This is one pole of a terminal row for 125 V DC control wires. It clips on a 35 × 7.5 top-hat rail (EN 60715) with lips 1 mm thick. Heights count from the lips' front face, widths from the rail's middle.

Poles stack along the rail every 15.7 mm, twelve to a block; a 2 mm end plate closes the last one. Each holds a flat metal link that lies across the rail, 38 long, 10.5 wide and 4 thick, its middle 7 mm widened to 12.1. The link's underside is at height 24. M4 screws at ±12.25 come out up to 2 mm below it; their heads reach 31.4, and their washers are 10.5 across. A marker strip, 8.7 × 1, slides along the whole block at 36.7.

Lugs of neighbouring poles must never touch, and the material mustn't feed a flame. Indoors, 5 to 40 °C; we need 3,600 a year.

At 3,600 a year a mould pays. PA6 V0 insulates, puts itself out and is springy enough for a catch.

All features run along the rail, so the mould opens that way without slides. Each body is a 2.5 mm barrier with a ribbed base, and the next pole's barrier, or the end plate, closes it. Two pegs line the poles up.

- **Foot:** a fixed hook on one side, a sprung leg on the other. The leg is 1.6 thick and bends 1.3 mm over the rail at 16.2 from its root: 1.5 × 1.6 × 1.3 / 16.2² = 1.2 % strain.
- **Link:** it slides in sideways, between kerbs and under a small bridge that keeps it down. The base is hollow below the screws.
- **Barrier:** 49 wide and 38.5 high, it stands 7 mm above the screw heads. Between barriers there are 13.2 mm for the 10.5 mm washers.
- **Marker:** lips 7.8 apart hold the 8.7 mm strip.

Walls are about 2.2 mm, with 0.6° of draft on the base.

CAD program (CadQuery, mm):

```python
"""Terminal body. One pole, stacked along +y: a barrier, and a ribbed base that the link slides into."""

from math import isclose, radians, tan
import cadquery as cq

DRAFT = 0.6
EDGE_BREAK = 0.3
ROOT_RADIUS = 0.6
RAIL_WIDTH = 35
RAIL_SHEET = 1
POLE_PITCH = 15.7
BARRIER = 2.5
TERMINAL_WIDTH, TERMINAL_HEIGHT, TERMINAL_BASE, LINK_SEAT = 49, 38.5, 42, 24
TERMINAL_WALL, CATCH, CATCH_ROOT, TOE = 2.2, 1.6, 15, 4.2
PEG, PEGS = (2, 1.2), [(u, CATCH_ROOT + TERMINAL_WALL / 2) for u in (-19.5, 0)]  # locate the next pole
FOOT_RECESS, FOOT_SLOT = RAIL_WIDTH + 0.2, RAIL_SHEET + 0.2
HOOK, BARB, BARB_LAND, CATCH_ROOM = 1.9, 1.3, 0.5, 2
LINK = (38, 10.5, 4)
LINK_PLAY, MOULDED_PLAY, MARKER_LIPS = 0.5, 0.3, 0.9
BARRIER_NOTCH, BARRIER_EAR = (1.5, 2), 2  # a notch for a cover under each top corner
LINK_PILLAR, LINK_LEDGE, LINK_KERB, LINK_BRIDGE = 10, 1, 2.8, (6, 3)  # what the link lies on, between and under
MARKER = (8.7, 1)
MARKER_SEAT = TERMINAL_HEIGHT - 1.8


def rounded(centre, width, height, radius):
    """Rectangle with rounded corners about a centre."""
    return cq.Sketch().push([centre]).rect(width, height).reset().vertices().fillet(radius).reset()


def rail_foot(width, height, slot=FOOT_SLOT, room=CATCH_ROOM):
    """Outline with a foot for the 35 mm rail (EN 60715): a fixed hook at -x, a sprung catch at +x; the lips' face is at 0."""
    lip = FOOT_RECESS / 2
    recess = [(-lip, 0), (-lip, -slot), (HOOK - lip, -slot), (HOOK - lip, -TOE), (lip + EDGE_BREAK, -TOE), (lip - BARB, -slot - BARB_LAND),
              (lip - BARB, -slot), (lip, -slot), (lip, CATCH_ROOT), (lip - room, CATCH_ROOT), (lip - room, 0)]
    roots = cq.selectors.BoxSelector((-width / 2, CATCH_ROOT - 0.1, -1), (width / 2 - ROOT_RADIUS, CATCH_ROOT + 0.1, 1))
    return (
        cq.Sketch()
        .push([(0, (height - TOE) / 2)])
        .rect(width, height + TOE)
        .reset()
        .polygon(recess + recess[:1], mode="s")
        .push([(lip + CATCH + CATCH_ROOM / 2, (CATCH_ROOT - TOE) / 2)])
        .rect(CATCH_ROOM, TOE + CATCH_ROOT, mode="s")
        .reset()
        .vertices(roots)
        .fillet(min(ROOT_RADIUS, room / 3))
        .reset()
    )


def terminal_wall():
    notch_height = TERMINAL_HEIGHT - BARRIER_EAR - BARRIER_NOTCH[1] / 2
    wall = (
        cq.Workplane("XZ")
        .placeSketch(rail_foot(TERMINAL_WIDTH, TERMINAL_HEIGHT))
        .extrude(-BARRIER)
        .edges("|Y")
        .edges(">Z")
        .fillet(1)
    )
    for side in (-1, 1):
        notch = rounded((side * TERMINAL_WIDTH / 2, notch_height), 2 * BARRIER_NOTCH[0], BARRIER_NOTCH[1], ROOT_RADIUS)
        wall = wall.cut(cq.Workplane("XZ").placeSketch(notch).extrude(-BARRIER))
    return wall


def drafted(sketch, draft=DRAFT):
    """Solid from the barrier's inner face to the next pole, narrowing by the draft (widening if it is negative)."""
    depth = POLE_PITCH - BARRIER
    (face,) = sketch
    start = face.outerWire()
    (end,) = start.offset2D(-depth * tan(radians(draft)), "intersection")
    solid = cq.Solid.makeLoft([start, end.moved(cq.Location((0, 0, -depth)))])
    return cq.Workplane(obj=solid.moved(inner_face.location))


inner_face, wall, deck, pillar = cq.Plane.named("XZ", (0, BARRIER, 0)), TERMINAL_WALL, CATCH_ROOT + TERMINAL_WALL, LINK_PILLAR / 2
ledge, link_top = LINK[0] / 2 - LINK_LEDGE, LINK_SEAT + LINK[2]
cores = [(wall - TERMINAL_BASE / 2, -wall / 2, wall, CATCH_ROOT), (wall / 2, FOOT_RECESS / 2 - CATCH_ROOM - wall, wall, CATCH_ROOT), (-pillar, pillar, deck, LINK_SEAT - wall),
         (-ledge, -pillar - wall, deck, link_top), (pillar + wall, ledge, deck, link_top)]  # left, right, low, high


def is_root(edge):
    """Edges on the barrier's inner face: round the cores, under the link, round the bridge and along both flanks."""
    x, y, z = edge.Center().toTuple()
    lower = 1 < z < CATCH_ROOT + 0.1 and -TERMINAL_BASE / 2 < x < FOOT_RECESS / 2 - CATCH_ROOM - 1
    upper = deck - 1 < z < MARKER_SEAT - 1 and abs(x) < ledge + 0.1
    flank = isclose(abs(x), TERMINAL_BASE / 2, abs_tol=1e-4)
    return isclose(y, BARRIER, abs_tol=1e-4) and (lower or upper or flank)


# the marker strip slides in endwise under two lips
marker_slot = (
    cq.Workplane("XZ")
    .center(0, MARKER_SEAT + (MARKER[1] + MOULDED_PLAY / 2) / 2)
    .rect(MARKER[0] + MOULDED_PLAY, MARKER[1] + MOULDED_PLAY / 2)
    .extrude(-BARRIER)
)
marker_opening = cq.Workplane("XZ").center(0, MARKER_SEAT + 3 / 2).rect(MARKER[0] - MARKER_LIPS, 3).extrude(-BARRIER)
barrier = terminal_wall().cut(marker_slot).cut(marker_opening)

base = drafted(
    rail_foot(TERMINAL_BASE, LINK_SEAT + LINK_KERB)
    .push([(0, LINK_SEAT + LINK[2] / 2)])
    .rect(LINK[0] + LINK_PLAY, LINK[2], mode="s")
    .reset()
)
for left, right, low, high in cores:
    base = base.cut(drafted(rounded(((left + right) / 2, (low + high) / 2), right - left, high - low, 1), -DRAFT))
bridge = drafted(rounded((0, link_top + MOULDED_PLAY + LINK_BRIDGE[1] / 2), *LINK_BRIDGE, 0.5))

body = barrier.union(base).union(bridge)
body = body.edges().filter(is_root).fillet(ROOT_RADIUS)

pegs = cq.Workplane("XZ", origin=(0, POLE_PITCH, 0)).pushPoints(PEGS).circle((PEG[0] - MOULDED_PLAY) / 2).extrude(-PEG[1])
peg_holes = cq.Workplane("XZ").pushPoints(PEGS).circle(PEG[0] / 2).extrude(-(PEG[1] + 0.3))

result = body.union(pegs).cut(peg_holes)
```
